The ring from which a heated tank hangs under a deck sits on top of a round steel wall, 337 mm inside and 340 mm outside. Eight 1/4-20 UNC screws come down from the deck on a 352.5 mm circle, at 45° steps from 19.5°; three levelling screws of the same thread sit on that circle at 12°, 132° and 252° and push up against the deck. The filled tank weighs 38 kg, but tightening matters more: each deck screw pulls 0.8 kN, up to 1.6 kN at most, so a levelling screw sees 2.1 to 4.2 kN. Inside the ring stands a glass rim 329 mm across that needs at least 3 mm of soft seal all round. There are acid fumes and drips, and 100 tanks are built a year.

The levelling screws set the thickness. They stand 6.25 mm outside the wall. If a 20 mm strip of an 8 mm ring takes 4.2 kN, it bends at 6 × 4200 × 6.25 / (20 × 8²) = 123 MPa, which annealed 304 stainless carries. Eight millimetres also gives six full threads.

The bore is 335 mm. It leaves 3 mm for the seal round the glass, and the ring covers the end of the wall with 1 mm to spare inside. The outside is 368 mm, which leaves 4.6 mm of metal beyond the holes.

The ring is cut by laser from plate. All eleven holes are drilled, countersunk to 7 mm on the upper face and tapped only after the ring is welded to the wall, because welding would pull finished holes off their circle. Passivation comes last.

The part in CadQuery (millimetres):

```python
"""Flange."""

import cadquery as cq

HEIGHT = 320
FLANGE_R, FLANGE_IN, FLANGE_T = 184, 167.5, 8  # thickness
FLANGE_Z = HEIGHT - FLANGE_T
BOLT_CIRCLE = 352.5
UNC_D = 6.35
COUNTERSINK_D = 7
MOUNTS, MOUNT_AT, SCREWS, SCREW_AT = 8, 19.5, 3, 12

flange = (
    cq.Workplane("XY", origin=(0, 0, FLANGE_Z))
    .circle(FLANGE_R)
    .circle(FLANGE_IN)
    .extrude(FLANGE_T)
    .faces(">Z")
    .workplane(origin=(0, 0, HEIGHT))
    .polarArray(BOLT_CIRCLE / 2, MOUNT_AT, 360, MOUNTS)
    .cskHole(UNC_D, COUNTERSINK_D, 90)
    .faces(">Z")
    .workplane(origin=(0, 0, HEIGHT))
    .polarArray(BOLT_CIRCLE / 2, SCREW_AT, 360, SCREWS)
    .cskHole(UNC_D, COUNTERSINK_D, 90)
)

result = flange
```
